- The leads to a robot's wrist pass through a hollow gear shaft that spins at 2,000 rpm. This part keeps them off it.
- Datum: a flat seat on the forearm's hub, facing forward, with a 19 mm hole through it and three M3 threads evenly spaced on a 29 mm circle. The part turns with the hub.
- Spinning shaft and pulley: bore 21 mm, from 7 to 83 mm behind the seat.
- Round the seat stand screw heads of 7 mm, on a 46 mm circle.
- Inside lie one lead of 5 mm, three leads of 4 mm and a 4 mm air tube, round a wire of 2.6 mm. They twist by ±170°, and purge air flows back between them.
- 300 a year.

The leads rub on this tube as they twist, so it should be smooth, slippery and kind to their jackets. Acetal is all three, and it turns easily from bar.

There are 21 mm in the shaft. I make the tube 18.8 mm outside, which leaves 1.1 mm all round, and 15 mm inside. The 1.9 mm wall is enough, as nothing but the leads loads it. The leads fill 75 of the bore's 177 mm², and the rest is free for the air.

The tube reaches 84 mm behind the seat, 1 mm past the end of the spinning parts, so no lead can touch an edge that turns. Both mouths of the bore are chamfered.

At the front a flange, 37 mm across and 3 thick, rests on the seat just inside the ring of screw heads. Three M3 screws hold it.

The part in FreeCAD (millimetres):

```python
"""Cable liner. The hub's seat lies at z = 8, and z looks forward."""

import math
import FreeCAD as App
import Part
from FreeCAD import Vector

GASKET = 1
M3_CLEAR = 3.4


def polar(r, angle, x=0, y=0):
    return x + r * math.cos(math.radians(angle)), y + r * math.sin(math.radians(angle))


def ring(pcd, count, start=0):
    return [polar(pcd / 2, start + 360 * k / count) for k in range(count)]


def half_section(points):
    """The face of a round body: corners (r, z)."""
    corners = [Vector(r, 0, z) for r, z in points]
    return Part.Face(Part.makePolygon(corners + corners[:1]))


HUB_WEB = 8
LINER_D, LINER_BORE, LINER_L, LINER_FLANGE_D, LINER_FLANGE_T = 19, 15, 87, 37, 3
LINER_SCREWS = ring(29, 3, 30)
LINER_TOP, LINER_R = HUB_WEB + LINER_FLANGE_T, LINER_D / 2 - 0.1
LINER_PROFILE = [(LINER_BORE / 2 + 1, LINER_TOP - LINER_L), (LINER_R, LINER_TOP - LINER_L), (LINER_R, HUB_WEB), (LINER_FLANGE_D / 2, HUB_WEB), (LINER_FLANGE_D / 2, LINER_TOP),
                 (LINER_BORE / 2 + 1, LINER_TOP), (LINER_BORE / 2, LINER_TOP - 1), (LINER_BORE / 2, LINER_TOP + 1 - LINER_L)]

liner = half_section(LINER_PROFILE).revolve(Vector(0, 0, 0), Vector(0, 0, 1), 360)
holes = [Part.makeCylinder(M3_CLEAR / 2, LINER_FLANGE_T + 2 * GASKET, Vector(x, y, HUB_WEB - GASKET))
         for x, y in LINER_SCREWS]

result = liner.cut(holes)
Part.show(result)
```
